- A 10 kg battery drops into a drone between two guides. This catch keeps it down and lets a thumb free it. 2,000 a year.
- Datum: a 3 mm pivot pin, held by two ribs of the guide 20.6 mm apart. Heights count upward, depths toward the battery.
- The guide's wall lies between depths −5.2 and −2.2, with a window from heights −5 to 14 for the thumb.
- The battery's side is at depth 8.1. Its lug, 16 mm wide, has a top that starts at height −18 and depth 4, and rises 15° toward the battery. Below the top is a ramp.
- A spring, 5 mm across, pushes toward the battery at height −12. It gives 4.5 N at a length of 13 mm, with its far end at depth −11.
- A jolt lifts the battery with 200 N.
- Rain and dust.

All that matters here lies in one cross-section, so I extrude it in 6063-T6, with the pin hole in the profile, and saw off 20 mm lengths. That leaves 0.3 mm to each rib.

- Above the pin, a button fills the window flush with the wall's outer face, where it isn't pressed by accident. A heel behind the window's upper edge stops the catch in its locked position.
- Below the pin, a strut stands on the lug with a 3.2 mm bite. The lug's slope sends the 200 N almost through the pin, and the small offset draws the foot further on, so a jolt can't open it.
- Pressing the button turns the catch 14°. The foot moves 17.6 × sin 14° = 4.3 mm, which clears the bite, and a toe then meets the wall.
- A flat seat takes the spring. At the middle of the button, the thumb needs about 7 to 10 N.

When the battery comes down, its ramp pushes the foot aside by itself.

The part in CadQuery (millimetres):

```python
"""Battery catch. Its origin is the middle of the pivot pin; y points up, and z toward the battery."""

import math
import cadquery as cq


def tan(angle):
    return math.tan(math.radians(angle))


CATCH_SPRING = (0.5, 5, 8, 19)
CATCH_PIN_D = 3
SPRING_SEAT_D = CATCH_SPRING[1] + 0.6
GUIDE_WALL = 3
CATCH_PIN, CATCH_HALF, CATCH_SWING, CATCH_WINDOW = (606, 5.2), 10, 14, (601, 620)  # the pin's height above the ground, and its depth from the outer face of the guide's wall; the window and the places below count from there too
CATCH_SEAT, CATCH_BITE = (594, 7.2), 3.2  # its spring's seat, and its foot's reach over the lug
PACK_LUG, LUG_SLOPE = (8, 588, 9.2), 15  # half width, height and depth of its tip; its top faces the catch's pin


def catch_section():
    """About its pin, as height and depth: a button in the guide's window, a heel behind the window's edge, and a strut that stands on the pack's lug.
    It is fitted in the left guide, so that one hand frees the pack and the other lifts it.
    A corner's third number is its radius."""
    (z, depth), half = CATCH_PIN, SPRING_SEAT_D / 2
    wall, top, seat, floor = GUIDE_WALL - depth, CATCH_WINDOW[1] - z, CATCH_SEAT[0] - z, CATCH_SEAT[1] - depth
    foot = [(PACK_LUG[1] + 0.3 + bite * tan(LUG_SLOPE) - z, PACK_LUG[2] + bite - depth) for bite in (-0.3, CATCH_BITE)]
    swing = cq.Location((0, 0, 0), (0, 0, 1), -CATCH_SWING)
    toe = (swing * cq.Location((seat - 5, wall, 0))).toTuple()[0]  # it meets the guide's wall when the button is pressed
    button = [(top + 2.5, wall), (top - 0.8, wall), (top - 0.8, -depth, 0.8), (3, -depth, 0.8), (-2, -3.3, 2), (-4.2, -0.8, 1)]
    strut = [(seat + half + 0.6, floor - 1), (seat + half, floor - 1), (seat + half, floor), (seat - half, floor), (seat - half, floor - 0.4), toe[:2], *foot, (foot[1][0] + 1.5, foot[1][1], 1)]
    return [*button, *strut, (-2, 3.2, 3), (2.5, 3.2, 3), (top + 2.5, wall + 1.6, 0.5)]


section = catch_section()
catch = cq.Workplane("YZ").polyline([p[:2] for p in section]).close().extrude(CATCH_HALF, both=True)
for y, z, radius in [p for p in section if len(p) > 2]:
    catch = catch.edges("|X").edges(cq.selectors.NearestToPointSelector((0, y, z))).fillet(radius)

pin_hole = cq.Workplane("YZ").circle((CATCH_PIN_D + 0.2) / 2).extrude(CATCH_HALF, both=True)
result = catch.cut(pin_hole)
```
